Four posts hold the battery plate of a quadcopter 28 mm above its electronics deck. An M3 screw enters each end by 5 mm, through the deck from below and through the plate from above.

In a 10 g landing the 700 g battery pushes with 69 N. Assume it acts sideways and the four posts share it, 17 N each at the top, with both ends held square. Soft side panels slide over the posts from above; their bores will be moulded to suit, up to 6 mm. Vibration is constant, and the posts get wet. Mass counts. We need 6,000 a year.

A plain round post suits sleeves that slide on from above, and it turns from bar in one go. I take 6061-T6, anodised against the wet, 5 mm in diameter and 28 mm long.

Both ends are tapped M3, 7 mm deep, so a screw that enters 5 mm never bottoms. The drill goes to 8.5 mm, and about 9.5 mm in the middle stays solid.

The thread leaves a wall of 1 mm. With both ends held, 17 N gives 17 x 28 / 2 = 238 N mm there. The tube section has a modulus of 10.7 mm³, so the stress is 22 MPa, less than a tenth of yield. A thicker post would only add mass. The outer edges have 0.3 mm chamfers that help the panels on, and the threads have a small lead-in.

The model, in build123d:

```python
"""Standoff."""

import math
from build123d import *

STANDOFF_L = 28
M3 = 3
M3_PITCH = 0.5
DRILL_POINT = 118
LEAD_IN = 0.3
STANDOFF_D = 5
POST_TAP_DEPTH, POST_DRILL_DEPTH = 7, 8.5
ON_BASE = (Align.CENTER, Align.CENTER, Align.MIN)


def outline(corners):
    """The face inside a polygon whose corners are rounded, each to its own radius."""
    if sum(a[0] * b[1] - a[1] * b[0] for a, b in zip(corners, corners[1:] + corners[:1])) < 0:
        corners = corners[::-1]
    points = [Vector(c[0], c[1]) for c in corners]
    bends = []
    for k, (p, corner) in enumerate(zip(points, corners)):
        radius = corner[2] if len(corner) > 2 else 0
        back, ahead = (points[k - 1] - p).normalized(), (points[(k + 1) % len(points)] - p).normalized()
        half = math.radians(back.get_angle(ahead)) / 2
        reach, rise = radius / math.tan(half), radius / math.sin(half) - radius
        bends.append((p + back * reach, p + (back + ahead).normalized() * rise, p + ahead * reach) if radius else (p,))
    edges = []
    for bend, following in zip(bends, bends[1:] + bends[:1]):
        if len(bend) == 3:
            edges.append(Edge.make_three_point_arc(*bend))
        edges.append(Edge.make_line(bend[-1], following[0]))
    return Face(Wire(edges))


def tapped_hole(d, pitch, tap_depth, drill_depth):
    """The room of a blind tapped hole with its lead-in, from the origin along +z."""
    core = (d - pitch) / 2
    point = core / math.tan(math.radians(DRILL_POINT / 2))
    with BuildPart() as room:
        with BuildSketch(Plane.XZ):
            add(outline([(0, 0), (d / 2 + pitch / 4, 0), (d / 2, pitch / 4), (d / 2, tap_depth), (core, tap_depth), (core, drill_depth), (0, drill_depth + point)]))
        revolve(axis=Axis.Z)
    return room.part


d = STANDOFF_D
length = STANDOFF_L
thread = M3
pitch = M3_PITCH

room = tapped_hole(thread, pitch, POST_TAP_DEPTH, POST_DRILL_DEPTH)
with BuildPart() as part:
    Cylinder(d / 2, length, align=ON_BASE)
    chamfer(part.edges().filter_by(GeomType.CIRCLE), LEAD_IN)
    with Locations(Plane.XY, Plane((0, 0, length), z_dir=(0, 0, -1))):
        add(room, mode=Mode.SUBTRACT)

result = part.part
```
